This is the flat top of a small classroom car. Positions are from its centre, x across and y toward the rear, in mm.

- Two rails, 2 thick, stand on edge beneath it at x ±38.5. Each has two tabs, 35 long and 2.3 high, centred at y ±59.5.
- Cross plates lie against its underside at y ±60, with holes for M1.6 screws at x ±47.
- A wet cell and its clips lie on top, from x -49 to -73 and y -55 to 61.
- The wheels below reach from y -86.5 to 84.5. The deck must reach past them, so that it meets a wall first.
- A hand leans on the middle with 50 N.
- Salt water drips on it.
- Mass: at most 35 g.
- Room: 220 long, 200 wide.
- 20,000 a year.

The deck has to reach past the wheels at both ends and carry the cell while staying under 35 g. I cut it by laser from 2 mm plywood bonded with waterproof glue. At 190 x 150 mm it passes the wheels by 8.5 mm in front and 10.5 mm behind, and the clips stay on it.

A 96 x 63 mm window in the middle takes out about 8 g. Without it the deck would weigh some 38 g; with it, about 30 g. The window stops 5.9 mm short of the rail slots, so a leaning hand still presses on wood that the rails support.

The slots are 35.2 x 2.2 mm, which leaves 0.1 mm round each tab for glue. The tabs are higher than the sheet is thick, so the slots go right through. The four screw holes are 1.8 mm. A 10 mm wide notch runs 30 mm forward from the window. The outer corners have a 15 mm radius.

Bare plywood doesn't stand up to the dripping salt water: it soaks it up, most of all at the cut edges, and swells, and the plies can part if their glue isn't waterproof. That is why I chose the waterproof bond, and why the top and the cut edges get a coat of varnish. It is brushed on once the rails are glued in, because their glue needs bare wood. A coat 0.05 mm thick adds about 1 g, which makes some 31 g, still under 35 g.

CAD program (CadQuery, mm):

```python
"""Deck."""

import cadquery as cq

PLY = 2  # waterproof-glued; top and cut edges are varnished once the rails are glued in
DECK_L, DECK_W, DECK_R = 190, 150, 15
WINDOW_W, WINDOW_R = 63, 5
WINDOW_FRONT, WINDOW_REAR = -52, 44
NOTCH_W, NOTCH_L = 10, 30
TAB_L = 35
TAB_Y = 59.5
SLOT_PLAY = 0.2  # filled with water-resistant PVA glue
SCREW_X, SCREW_Y = 47, 60  # the rear pair of holes stays empty
DECK_SCREW_HOLE = 1.8
RAIL_X = 38.5

window = (
    cq.Workplane("XY")
    .center(0, (WINDOW_FRONT + WINDOW_REAR) / 2)
    .rect(WINDOW_W, WINDOW_REAR - WINDOW_FRONT)
    .extrude(PLY)
    .edges("|Z")
    .fillet(WINDOW_R)
)

notch = (
    cq.Workplane("XY")
    .center(0, WINDOW_FRONT)
    .rect(NOTCH_W, 2 * NOTCH_L)
    .extrude(PLY)
)

deck = (
    cq.Workplane("XY")
    .rect(DECK_W, DECK_L)
    .extrude(PLY)
    .edges("|Z")
    .fillet(DECK_R)
    .cut(window)
    .cut(notch)
    .faces(">Z")
    .workplane(origin=(0, 0, 0))
    .rarray(2 * RAIL_X, 2 * TAB_Y, 2, 2)
    .rect(PLY + SLOT_PLAY, TAB_L + SLOT_PLAY)
    .cutThruAll()
    .faces(">Z")
    .workplane(origin=(0, 0, 0))
    .rarray(2 * SCREW_X, 2 * SCREW_Y, 2, 2)
    .hole(DECK_SCREW_HOLE)
)

result = deck
```
